Twenty times a year we join two nylon links of a drone's shoulder at a small rocking elbow. One link holds a pair of 2 × 5 × 2.5 mm ball bearings. An M2 × 8 cap screw passes through them, and your part receives it in the other link.

Take z = 0 at the bearings' far face, z running away from them.

- Inner ring: 2 to 3 mm in diameter at z = 0. It must be clamped firmly.
- Outer ring: from 4.1 mm diameter outward, also at z = 0. It turns against your part and must not be touched.
- Screw: its tip reaches z = 3.0. It is tightened to 0.1 N m.
- The other link's foot: 6 mm in diameter, from z = 0.7 to 3.7, with a reamed 3.45 mm hole.

With a servo stalled the joint carries 0.04 N m of bending. The clamp must not loosen as the nylon creeps.

If the clamp passed through nylon it would relax, so screw, inner rings and nut must form a closed metal stack. I turn a sleeve nut from 7075-T6 aluminium, which is light and gives the M2 thread 3 mm of engagement.

Its nose is 3 mm across, the size of the inner ring, and slopes back to a 5 mm collar over 0.3 mm, so the outer ring turns clear of it. At 0.1 N m the screw pulls with roughly 0.1 / (0.2 × 0.002) = 250 N. On that nose the joint would start to open at about 135 N mm, against the 40 it sees.

The collar ends at z = 0.7 and seats on the foot. Behind it a knurled 3.5 mm sleeve, 3 mm long, presses into the 3.45 mm hole over the foot's full length. A 0.3 mm chamfer starts it straight.

The part in OpenSCAD (millimetres):

```openscad
/* Elbow nut. Sleeve nut, knurled, and pressed into a foot up to its collar. The pin clamps the bearings' inner rings against its nose (z = 0),
   so that no nylon lies in the clamp. */

$fn = 96;
eps = 0.01;

LEAD_IN = 0.3;
PIN_D = 2;
// the sleeve nut in each foot
NUT_D = 3.5;
NUT_COLLAR_D = 5;
NUT_COLLAR = 0.7;
NUT_NOSE_D = 3;
NUT_NOSE = 0.3;
FOOT_LENGTH = 3;

// A cylinder along z.
module rod(d, z0, z1) {
    translate([0, 0, z0])
        cylinder(d = d, h = z1 - z0);
}

sleeve = NUT_D / 2;
top = NUT_COLLAR + FOOT_LENGTH;

difference() {
    // The half section (radius, z) of a round part.
    rotate_extrude()
        polygon([
            [0, 0],
            [NUT_NOSE_D / 2, 0],
            [NUT_COLLAR_D / 2, NUT_NOSE],
            [NUT_COLLAR_D / 2, NUT_COLLAR],
            [sleeve, NUT_COLLAR],
            [sleeve, top - LEAD_IN],
            [sleeve - LEAD_IN, top],
            [0, top]
        ]);
    rod(PIN_D, -eps, top + eps);
}
```
